Holds down a boat's 7 kg battery, and must still hold it if the boat turns over (70 N). The battery is 257 mm long, 155 wide and 124 high, and stands on a metal floor whose sides already stop it moving across.

From the battery's centre, at floor level:
- M5 threads in the floor at 147 mm fore and aft, 16 mm either side.
- The floor ends 162 mm aft.
- Sockets and handles on the battery's top leave a lengthwise strip free, 35 mm either side of centre.
- A plate above leaves 140 mm of height.
- A 4 mm pad of closed-cell rubber foam on the battery, 237 mm long and 52 wide, is to be squeezed to 2.7 mm.
- The battery comes out upward, and all fixings are worked from above.

Damp, salty air. One per boat, 60 a year.

Because the floor's sides hold the battery across, what remains is to stop it lifting or sliding endwise. A single hoop over its length does both. It is laser-cut from 2 mm 5052, bent four times and anodised; at 60 a year that needs no special tool.

Inside, the hoop is 258 mm long, half a millimetre off each end of the battery. Its top clears the battery by 2.7 mm, the pad's squeezed height, and its outer face is 128.7 mm above the floor. The 56 mm width passes between sockets and handles. Each foot has two 5.5 mm holes, in the open for a key from above.

The 2 mm top can't squeeze a full-length pad. Squeezed by a third, such foam pushes back with some 50 kPa, or about 600 N over 237 x 52 mm, so the top would bow up and the pad's middle stay near 4 mm instead of 2.7. I therefore ask the pad's designer for two pieces of the same 4 mm foam instead, 15 mm long and 52 wide, glued under the top, one beside each upper bend. Each pushes with 39 N, 12 mm from the hoop's end, and lifts the top there by at most 0.3 mm, which leaves at least 1 mm of the 1.3 mm squeeze.

Upside down, 70 N puts 35 N on each of these pads, less than the 39 N of a full squeeze, so the top carries at most 39 N x 12 mm, or 0.47 N m. On a 56 x 2 mm section (37 mm³) that is 13 MPa, safe for this alloy. The top's middle bows by up to 1.5 mm, and has 11 mm free under the plate.

CAD program (CadQuery, mm):

```python
"""Battery strap."""

import math
import cadquery as cq

M5_HOLE = 5.5
SHEET_T = 2
SHEET_R = 2
BATTERY = (257, 155, 124)
PAD_T = 4  # two short pads, one beside each upper bend: the top is too thin to squeeze a long one
PAD_SQUEEZE = 1.3
STRAP_W, STRAP_HALF, STRAP_FLANGE, STRAP_SCREWS = 56, 129, 158, [(x, y) for x in (-147, 147) for y in (-16, 16)]


def hat(length, half, height, flange):
    """A bent hat section along x: feet on z = 0 out to flange, twice as wide as half inside, height to the top's outer face."""
    t, r = SHEET_T, SHEET_R
    side = [(half, height - t), (half, 0), (flange, 0), (flange, t), (half + t, t), (half + t, height)]
    body = (
        cq.Workplane("YZ")
        .polyline(side + [(-y, z) for y, z in side[::-1]])
        .close()
        .extrude(length / 2, both=True)
    )
    for corners, radius in (([(half + t, t), (half, height - t)], r), ([(half + t, height), (half, 0)], r + t)):
        body = (
            body.edges("|X")
            .filter(lambda e: any(math.dist((abs(e.Center().y), e.Center().z), c) < 0.01 for c in corners))
            .fillet(radius)
        )
    return body


STRAP_H = BATTERY[2] + PAD_T - PAD_SQUEEZE + SHEET_T
STRAP_HOLES = [(y, x) for x, y in STRAP_SCREWS]

strap = (
    hat(STRAP_W, STRAP_HALF, STRAP_H, STRAP_FLANGE)
    .copyWorkplane(cq.Workplane("XY", origin=(0, 0, SHEET_T)))
    .pushPoints(STRAP_HOLES)
    .hole(M5_HOLE, SHEET_T)
)

result = strap
```
